The second gear of a servo turns at up to 578 rpm and passes 0.17 N·m at stall. Your piece is its pinion, with whatever carries it. Take the top of the plastic post below it as z = 0, sizes in mm:

- Below 0: a reamed hole of 1.2 mm in the post, 4.3 deep. A motor pinion turns underneath.
- 0 to 2: the hub of the brass wheel that drives the pinion, fixed on it. Its hole can be broached to suit.
- 2.3 to 4.5: the driven steel wheel, 36 teeth, module 0.4, 20°, profile shift −0.1, 9.15 away. Reduction 4:1.
- 4.7 to 6.7: a fixed brass bush, bore 2.

It runs in grease, 50,000 a year.

Nine teeth of module 0.4 have a root radius of only 1.48 mm. Bored for a 2 mm pin they would keep 0.47 mm of wall. The pinion is therefore solid and in one with its shaft, carried on both sides of the teeth.

Its foot is 1.185 mm across and 2.5 mm long, which stays clear of the motor pinion. The upper journal is 1.985 mm across and 2 mm long. Both have 0.015 mm of play. A profile shift of 0.45 keeps the few teeth thick at the root.

The tooth force is 0.17 N·m / 1.83 mm = 93 N on module 0.4 teeth, so the 42CrMo4 is hardened. The teeth run on through a 4.03 mm stub, 2 mm long, that is pressed into the wheel's toothed hole. After turning, hobbing and hardening, foot, stub and journal are ground true to each other.

The model, in build123d:

```python
"""Second pinion. Solid, and one with its shaft: it is carried on both sides of its teeth."""

import math
from typing import NamedTuple
from build123d import *

LEAD, SMALL_LEAD, BREAK = 0.3, 0.2, 0.1  # lead-ins, those on walls too thin for more, and broken edges


class Teeth(NamedTuple):
    count: int
    module: float
    shift: float
    backlash: float = 0
    angle: float = 20
    topping: float = 0  # turned off tips that would be too pointed

    @property
    def pitch_r(self):
        return self.module * self.count / 2

    @property
    def tip_r(self):
        return self.pitch_r + self.module * (1 + self.shift) - self.topping

    @property
    def root_r(self):
        return self.pitch_r - self.module * (1.25 - self.shift)

    def half_angle(self, r):
        """Half the angle that a tooth covers at radius r."""
        pressure = math.radians(self.angle)
        thickness = self.module * (math.pi / 2 + 2 * self.shift * math.tan(pressure)) - self.backlash
        roll = math.acos(min(self.pitch_r * math.cos(pressure) / r, 1))
        return math.degrees(thickness / (2 * self.pitch_r) + math.tan(pressure) - pressure - math.tan(roll) + roll)


PINION_2 = Teeth(9, 0.4, 0.45, topping=0.03)
WHEEL_2_Z = 24.9
STUB_2_D = 4
STUB_2_H = 2
BELL_H = 6.7
WHEEL_3_Z = 31.9
WHEEL_3_H = 2.2
GEAR_TOP = WHEEL_3_Z + WHEEL_3_H
PINION_2_H = GEAR_TOP - WHEEL_2_Z - BELL_H
PRESS = 0.03
INSERT_BORE = 2
INSERT_H = 2
RUN_PLAY = 0.015
FOOT_BORE, FOOT_L = 1.2, 2.5  # the second pinion is cut on its own shaft, whose foot runs in the plastic post and whose top in the brass bush


def polar(r, angle):
    return r * math.cos(math.radians(angle)), r * math.sin(math.radians(angle))


def level(z):
    return Plane.XY.offset(z)


def half_section(*corners):
    """A turned piece's half section, from (radius, z) corners."""
    with BuildSketch(Plane.XZ) as section:
        with BuildLine():
            Polyline(*corners, close=True)
        make_face()
    return section.sketch


def tooth_gaps(teeth, z):
    """The gaps that the hob cuts, with a tooth on +x."""
    half_pitch = 180 / teeth.count
    start_r = max(teeth.root_r, teeth.pitch_r * math.cos(math.radians(teeth.angle)))
    radii = (start_r, (2 * start_r + teeth.tip_r) / 3, teeth.tip_r + teeth.module / 10)
    flank = [polar(r, half_pitch - teeth.half_angle(r)) for r in radii]
    foot = polar(teeth.root_r, half_pitch - teeth.half_angle(start_r))
    mouth = (teeth.tip_r + teeth.module, flank[-1][1])
    with BuildSketch() as gap:
        with BuildLine():
            ThreePointArc(*flank)
            Line(flank[-1], mouth)
            if start_r > teeth.root_r:
                Line(foot, flank[0])
            mirror(about=Plane.XZ)
            Line(mouth, (mouth[0], -mouth[1]))
            ThreePointArc(foot, (teeth.root_r, 0), (foot[0], -foot[1]))
        make_face()
    with BuildSketch(level(z)) as gaps:
        with PolarLocations(0, teeth.count, start_angle=half_pitch):
            add(gap.sketch)
    return gaps.sketch


def pinion_profile(teeth, face, stub_d, stub_h, lead):
    """A pinion's turned outside, from the end of its stub: (radius, z)."""
    stub_r, top = (stub_d + PRESS) / 2, stub_h + face
    return [(stub_r - lead, 0), (stub_r, lead), (stub_r, stub_h), (teeth.tip_r, stub_h), (teeth.tip_r, top - BREAK), (teeth.tip_r - BREAK, top)]


def shaft_profile(stock=0.0):
    """The second pinion's turned outside, from its foot, with stock on the diameters that are ground; the stub ends on z = 0: (radius, z)."""
    foot_r, journal_r, face_top = (FOOT_BORE - RUN_PLAY + stock) / 2, (INSERT_BORE - RUN_PLAY + stock) / 2, STUB_2_H + PINION_2_H
    top = face_top + INSERT_H
    return [(foot_r - SMALL_LEAD, -FOOT_L), (foot_r, SMALL_LEAD - FOOT_L), (foot_r, 0), *pinion_profile(PINION_2, PINION_2_H, STUB_2_D + stock, STUB_2_H, LEAD),
            (journal_r, face_top), (journal_r, top - LEAD), (journal_r - LEAD, top)]


profile = shaft_profile()
with BuildPart() as gear:
    revolve(half_section((0, profile[0][1]), *profile, (0, profile[-1][1])))
    extrude(tooth_gaps(PINION_2, 0), STUB_2_H + PINION_2_H, mode=Mode.SUBTRACT)

result = gear.part
```
